Purpose: keep water out of an N connector where plug meets jack, to IP67, from -40 to 85 °C, through repeated mating.

Take the plug's shoulder as the datum. It is a flat face 14.3 mm across, with a sleeve 7.97 mm in diameter standing forward from it. When the connector is tight, the jack's rim stops 1.2 mm in front of the shoulder; that gap is fixed by metal stops. The rim is a flat ring from 8.6 to 13.5 mm in diameter.

The coupling nut slides over this area during assembly, and its thread is 14.8 mm inside. Once home, it leaves a free space round the gap, 16.25 mm across but only 15.7 mm in the last 0.3 mm before the shoulder. The seal must stay on the plug by itself when the connector is apart, and go on by hand. 50,000 a year.

Two flat faces with a fixed gap call for a flat washer. At 1.5 mm thick it is squeezed by 0.3 mm, a fifth, which seals without making the nut hard to turn.

The bore is 7.7 mm, so the washer stretches about 3.5% over the 7.97 mm sleeve and stays there when the connector is apart. The outside is 14 mm. That covers the whole 13.5 mm rim, yet lets the nut's 14.8 mm thread pass over it, and the squeezed rubber has room to bulge into the space beyond.

Silicone stays soft at -40 °C and stands weather. A plain washer of one thickness is cut from sheet with a steel-rule die, so no mould is needed. The web is 3.15 mm wide, about twice the thickness, so it cuts cleanly and doesn't roll when pushed on.

The part in FreeCAD (millimetres):

```python
"""Plug gasket."""

import FreeCAD as App
import Part
from FreeCAD import Vector

GASKET_D, GASKET_BORE, GASKET_T = 14, 7.7, 1.5  # the mating jack's rim squeezes it by a fifth
d = GASKET_D
bore = GASKET_BORE
thickness = GASKET_T

washer = Part.makeCylinder(d / 2, thickness)
hole = Part.makeCylinder(bore / 2, thickness + 2, Vector(0, 0, -1))

result = washer.cut(hole)
Part.show(result)
```
